Datum: craft's centre on the belly's inside floor, y to the tail, z up, mm.

- Houses a toy drone's swappable cell under the flight board.
- Pouch 25 x 40 x 8.5, front end at y -25.2, underside at z 0.4; may swell by a tenth. Foam pads, 2 thick, press on it, squeezed by a quarter.
- In a crash it pushes forward with 11 N. The 3 mm protection board behind the pouch must carry nothing.
- Plug pair, 12 x 6.2, lies behind at y 21.9; two 1.2 leads rise at (5.4, 22.5) and (6.9, 24).
- Flight board: underside at z 13.3, screw heads 3.2 across and 1.4 high beneath it at (±10.5, ±18).
- Belly door: 2 mm pegs at y -27.4, z 1, out to x ±14.4; front edge curled round their axis at radius 2, sweeping up to z 3 as it opens; rear end 25.2 wide, top at z 0.4, reaching y 26.8; latch 9 wide from y 25.4.
- Floor ribs leave x ±14.28, y -31.48 to 27.13.
- 60,000 a year.

One open-bottomed ABS box with 0.9 mm walls can do three jobs: hold the cell, support the board and carry the door.

The roof is at z 10.4. That leaves 1.5 mm over the cell for the squeezed pads, and still 0.65 mm when the pouch has swollen.

For the crash load, a bulkhead 21.2 mm wide stands 0.15 mm ahead of the pouch, with three buttresses to the front wall. Behind, a roof rib overlaps the pouch's shoulder by 1.3 mm, so the pouch stops there and not on its protection board.

Four cups of 5.6 mm rise to the flight board round its screw heads. The side walls are notched from below, 2.2 mm wide, as bearings for the door's pegs, and the rear wall is notched for the latch. Four long slots in the roof let heat out, and another opening passes the leads.

The part in CadQuery (millimetres):

```python
"""Cell bay. Here z counts from 5 below the datum: the belly's inside floor is at FLOOR."""

import math
import cadquery as cq

DRAFT = math.tan(math.radians(0.7))
WELL = 3.6
WALL = 1
BELLY = 4
FLOOR = BELLY + WALL
CELL, POUCH = (25, 43, 8.5), 40  # size 852540: the pouch, and 3 more for its protection board
CELL_FRONT = -25.2  # its plain end lies forward, against the bulkhead
POUCH_Y = CELL_FRONT + POUCH / 2
SHOULDER_Y, SHOULDER_HALF, SHOULDER_LAP = CELL_FRONT + POUCH + 0.8, 9, 1.3  # ribs on roof and door stop the pouch behind, clear of its board
BAY_HALF, BAY_FRONT, BAY_REAR, BAY_ROOF, BAY_WALL = 13.3, -30.5, 26.1, 15.4, 0.9  # 10 high: room for a cell that has swollen by a tenth
BULKHEAD_HALF, BUTTRESSES = 10.6, (-8, 0, 8)
BAY_CUP = 5.6
HATCH_HALF = 12.8
DOOR_PEG = 2
DOOR_Y = -27.4
DOOR_THICK = 1.4
DOOR_Z = FLOOR + DOOR_PEG / 2
CELL_Z = BELLY + DOOR_THICK
BAY_VENTS = (-10.5, -5.5, 5.5, 10.5)
LATCH_HALF = 4.5
BOARD_Z = BAY_ROOF + BAY_WALL + 2
BOARD_SCREWS = [(i * 10.5, j * 18) for i in (-1, 1) for j in (-1, 1)]


def outline(width, length, radius=0):
    """A rectangle, its corners rounded."""
    sketch = cq.Sketch().rect(width, length)
    return sketch.vertices().fillet(radius) if radius else sketch


def ruled(x0, x1, y0, y1, z0, z1, grow, radius0=0, radius1=0):
    """A block with these sides at z0, each of them further out by grow at z1."""
    width, length = x1 - x0, y1 - y0
    start = outline(width, length, radius0)
    end = outline(width + 2 * grow, length + 2 * grow, radius1)
    return (
        cq.Workplane("XY", origin=((x0 + x1) / 2, (y0 + y1) / 2, z0))
        .placeSketch(start, end.moved(cq.Location(cq.Vector(0, 0, z1 - z0))))
        .loft(ruled=True)
    )


def slab(x0, x1, y0, y1, z0, z1):
    return cq.Workplane("XY", origin=(x0, y0, z0)).box(x1 - x0, y1 - y0, z1 - z0, centered=False)


def rib(x0, x1, y0, y1, end, root, radius=0):
    """A drafted block that has these sizes at its free end and grows toward its root."""
    g = abs(root - end) * DRAFT
    return ruled(x0, x1, y0, y1, end, root, g, radius, radius and radius + g)


def post(x, y, d, end, root):
    """A drafted boss or core pin, d across at its free end."""
    high = abs(root - end)
    return cq.Solid.makeCone(d / 2, d / 2 + high * DRAFT, high, cq.Vector(x, y, end), cq.Vector(0, 0, root - end))


def bay_block(inset):
    """The cell bay's room, or with a negative inset its outside."""
    g = (BAY_ROOF - FLOOR) * DRAFT
    low, high = FLOOR - max(inset + BAY_WALL, 0), BAY_ROOF - inset
    radius = 0.6 - inset
    return ruled(inset - BAY_HALF, BAY_HALF - inset, BAY_FRONT + inset, BAY_REAR - inset, low, high, -g, radius, radius)


def bay_openings():
    leads = rib(0.8, 7.6, 21.4, 25.2, BAY_ROOF - 0.5, 17, 0.6)  # passes the supply socket
    return [leads, *[rib(x - 1.5, x + 1.5, POUCH_Y - 9, POUCH_Y + 10, BAY_ROOF - 0.5, 17, 1.4) for x in BAY_VENTS]]


def bay_notches():
    """Bearings for the door's pegs, the ledge that the door shuts against, and room for its latch."""
    pegs = rib(-16, 16, DOOR_Y - DOOR_PEG / 2 - 0.1, DOOR_Y + DOOR_PEG / 2 + 0.1, DOOR_Z + DOOR_PEG / 2 + 0.2, FLOOR - 1)
    ledge = slab(-HATCH_HALF - 0.1, HATCH_HALF + 0.1, BAY_REAR - 1, BAY_REAR + 2, FLOOR - 1, CELL_Z + 0.25)
    return [pegs, ledge, rib(-LATCH_HALF - 0.4, LATCH_HALF + 0.4, BAY_REAR - 1.5, BAY_REAR + 2, BAY_ROOF + BAY_WALL, FLOOR - 1)]


front, curl_top = CELL_FRONT - 0.15, 2 * DOOR_Z - BELLY
bay = bay_block(-BAY_WALL)
for x, y in BOARD_SCREWS:
    bay = bay.union(post(x, y, BAY_CUP, BOARD_Z, BAY_ROOF + 0.3))  # these stand under the board, round its screws' heads
bay = bay.cut(bay_block(0))
bay = bay.union(rib(-BULKHEAD_HALF, BULKHEAD_HALF, front - BAY_WALL, front, CELL_Z + 0.4, BAY_ROOF))  # takes the pouch's whole end in a crash
for x in BUTTRESSES:
    bay = bay.union(rib(x - BAY_WALL / 2, x + BAY_WALL / 2, BAY_FRONT - 0.3, front - 0.4, curl_top + 0.4, BAY_ROOF))
bay = bay.union(rib(-SHOULDER_HALF, SHOULDER_HALF, SHOULDER_Y, SHOULDER_Y + 1.2, CELL_Z + CELL[2] - SHOULDER_LAP, BAY_ROOF))
for x, y in BOARD_SCREWS:
    bay = bay.cut(post(x, y, WELL + 0.1, BAY_ROOF + BAY_WALL, BOARD_Z))
for tool in bay_openings() + bay_notches():
    bay = bay.cut(tool)

result = bay
```
